- Job: closes the top of a robot's head and carries a radar sensor under its cap, and the emergency stop. It comes off for service.
- Datum: the lid's centre, x toward the front.
- Head: a flat top with an opening of radius 96 mm. The flat ends at about radius 115 mm. Four M3 threads at radius 103 mm, at 45, 135, 225 and 315 degrees.
- Radar: 42 mm across, centred, with two M3 threads 15 mm to the left and right. Its three-pin plug leaves downward from the middle.
- Cap over it: 66 mm across, with four screw bosses at radius 27 mm, at 0, 90, 180 and 270 degrees, taking 2.9 mm screws from below.
- Stop button: M16 thread 9.5 mm long, with a nut 4 mm thick, at x −78 mm. It is pressed with 20 N and sometimes struck.
- Wiped with disinfectant; stray UV-C.
- 150 a year.

Everything on this lid mounts on one flat face, so it stays a flat disc, routed and drilled from white ASA sheet. It isn't laser-cut: ASA gives off hydrogen cyanide under a laser, and its edge melts and discolours.

The thickness is 4 mm. With the button's 4 mm nut that takes 8 of the 9.5 mm of thread, and it is stiff enough for a palm on the button, which stands only 18 mm inside the supported edge.

A radius of 110 mm laps the head's top by 14 mm, enough for the screw circle at 103 mm, and stays on the flat. The four lid screws are countersunk, so a cloth doesn't catch on them.

An 18 mm hole in the middle lets the radar's plug through. The button's hole is 16.3 mm. Cap and radar are screwed from below through 3.4 mm holes, and no screws show round them. Sensor, cap and button therefore come off with the lid as one unit.

The model, in FreeCAD:

```python
"""Head lid."""

import math
import FreeCAD as App
import Part
from FreeCAD import Vector

CLEAR = {3: 3.4, 4: 4.5, 6: 6.6}
SINK = {3: 6.72, 6: 13.44}  # ISO 10642 heads
LID_R, LID_T, LID_LAP = 110, 4, 14
SENSOR_SCREW_R = 27
CAP_SCREWS = 4
RADAR_PITCH = 30
STOP_X = -78
STOP_HOLE = 16.3


def polar(r, angle):
    return r * math.cos(math.radians(angle)), r * math.sin(math.radians(angle))


def ring_of(r, count, first=0):
    return [polar(r, first + k * 360 / count) for k in range(count)]


LID_SCREWS = ring_of(LID_R - LID_LAP / 2, 4, 45)


def holes(points, d):
    return [Part.makeCylinder(d / 2, LID_T + 2, Vector(x, y, -1)) for x, y in points]


lid = Part.makeCylinder(LID_R, LID_T)
lid = lid.cut(holes([(0, 0)], 2 * 9))
lid = lid.cut(holes([(STOP_X, 0)], STOP_HOLE))
lid = lid.cut(holes(ring_of(SENSOR_SCREW_R, CAP_SCREWS) + ring_of(RADAR_PITCH / 2, 2, 90), CLEAR[3]))

lid = lid.cut(holes(LID_SCREWS, CLEAR[3]))
sink_r = SINK[3] / 2  # a 90 degree countersink is as deep as its radius
lid = lid.cut([Part.makeCone(0, sink_r, sink_r, Vector(x, y, LID_T - sink_r)) for x, y in LID_SCREWS])

result = lid
Part.show(result)
```
